Three lookout cameras, a pitot tube and a stack of balance weights need one common carrier inside an aircraft's round nose. It fastens to the ends of two girders by M3 screws 84 mm apart; the point midway between them is the datum. The cameras have M12 lenses and 16 mm square bodies, and look out from a circle of 46 mm radius whose centre lies 34 mm aft and 38 mm up: one straight ahead, the others 40° to each side. The pitot tube, 6 mm in diameter, points forward 56 mm above the datum. The weights, up to 0.3 kg of steel plates 64 × 34 mm, hang in front on two M3 bolts 40 mm apart, level with the datum, and press aft with 29 N at launch. The dome over everything has an inside radius of 66.4 mm, centred 34 mm aft and 12 mm up. Build rate: 150 a year.

The camera directions must hold relative to each other, so all the seats belong to one piece. Sintered PA12 gives the angled faces without any setting up.

A 3 mm upright web spans both girders. It is 93 mm wide at the foot and narrows to 70 mm at the top. Being full, it backs the weights over most of their face and carries the 29 N straight to the girder ends.

On top, a 3 mm curved shelf reaches 52° to each side. Three plates, 19 × 20 mm and 2.5 mm thick, stand on it at -40, 0 and +40°. Each has a 12.3 mm hole for the lens and two screw holes for the camera. A 6 mm thick strut rises from the middle plate to a 10 mm boss, bored 6.1 mm, into which the pitot tube is bonded.

The model, in FreeCAD:

```python
"""Sensor bridge.

X points right, Y forward, Z up. The datum midway between the girder screws, on the girders' end faces, lies at (0, 159, -26).
"""

import math

import FreeCAD as App
import Part
from FreeCAD import Vector

FORE = Vector(0, 1, 0)
UP = Vector(0, 0, 1)
DOME_Y = 125
GIRDER_X, GIRDER_Z, GIRDER_END = 42, -21, 159
BRIDGE_W, BRIDGE_FLANK = 2 * GIRDER_X + 9, 64  # a full web from both girders up to the cameras' shelf carries the trim plates
EYE_TURNS, EYE_R, EYE_Z = (-40, 0, 40), 46, 12  # avoidance cameras
TRIM_BOLTS = 40
PITOT_AT = Vector(0, 156, 30)


def rod(diameter, start, direction, length):
    return Part.makeCylinder(diameter / 2, length, start, direction)


def prism(corners, direction):
    return Part.Face(Part.makePolygon(corners + corners[:1])).extrude(direction)


EYES = [
    App.Placement(Vector(0, DOME_Y, EYE_Z), App.Rotation(UP, t)) * App.Placement(Vector(0, EYE_R, 0), App.Rotation())
    for t in EYE_TURNS
]
EYE_SCREWS = [(-6.2, 6.2), (6.2, 6.2)]

shelf = EYE_Z - 8.5

half = BRIDGE_W / 2
web_top = shelf - 1
half_top = half - (web_top - GIRDER_Z) / math.tan(math.radians(BRIDGE_FLANK))
outline = [
    (-half, GIRDER_Z - 10),
    (half, GIRDER_Z - 10),
    (half, GIRDER_Z),
    (half_top, web_top),
    (-half_top, web_top),
    (-half, GIRDER_Z),
]
web = prism([Vector(x, GIRDER_END, z) for x, z in outline], FORE * 3)
lower_corners = [
    e for e in web.Edges
    if abs(e.CenterOfMass.x) > half - 0.01 and e.CenterOfMass.z < GIRDER_Z - 9.99
]
web = web.makeFillet(3, lower_corners)
web = web.cut([
    rod(3.4, Vector(side * pitch / 2, GIRDER_END, GIRDER_Z - 5), FORE, 3)
    for pitch in (2 * GIRDER_X, TRIM_BOLTS)
    for side in (-1, 1)
])

centre = Vector(0, DOME_Y, shelf - 3)
ring = Part.makeCylinder(EYE_R + 5, 3, centre).cut(Part.makeCylinder(EYE_R - 11, 3, centre))
sector = prism([centre, centre + Vector(80, 62, 0), centre + Vector(-80, 62, 0)], UP * 3)
arc_shelf = ring.common(sector)

eye_plate = Part.makeBox(19, 2.5, 20, Vector(-9.5, 0, -10))
eye_holes = [rod(12.3, Vector(0, 0, 0), FORE, 3)]
eye_holes += [rod(2.3, Vector(x, 0, z), FORE, 3) for x, z in EYE_SCREWS]

bridge = web.multiFuse([arc_shelf] + [eye_plate.transformed(p.toMatrix()) for p in EYES])
bridge = bridge.cut([hole.transformed(p.toMatrix()) for p in EYES for hole in eye_holes])

pitot_profile = [
    (PITOT_AT.y, EYE_Z + 9),
    (DOME_Y + EYE_R + 2.5, EYE_Z + 9),
    (DOME_Y + EYE_R + 2.5, EYE_Z + 12),
    (PITOT_AT.y + 10, PITOT_AT.z),
    (PITOT_AT.y, PITOT_AT.z),
]
pitot_rib = prism([Vector(-3, y, z) for y, z in pitot_profile], Vector(6, 0, 0))
bridge = bridge.multiFuse([pitot_rib, rod(10, PITOT_AT, FORE, 10)])
bridge = bridge.cut(rod(6.1, PITOT_AT, FORE, 30))

result = bridge.removeSplitter()
Part.show(result)
```
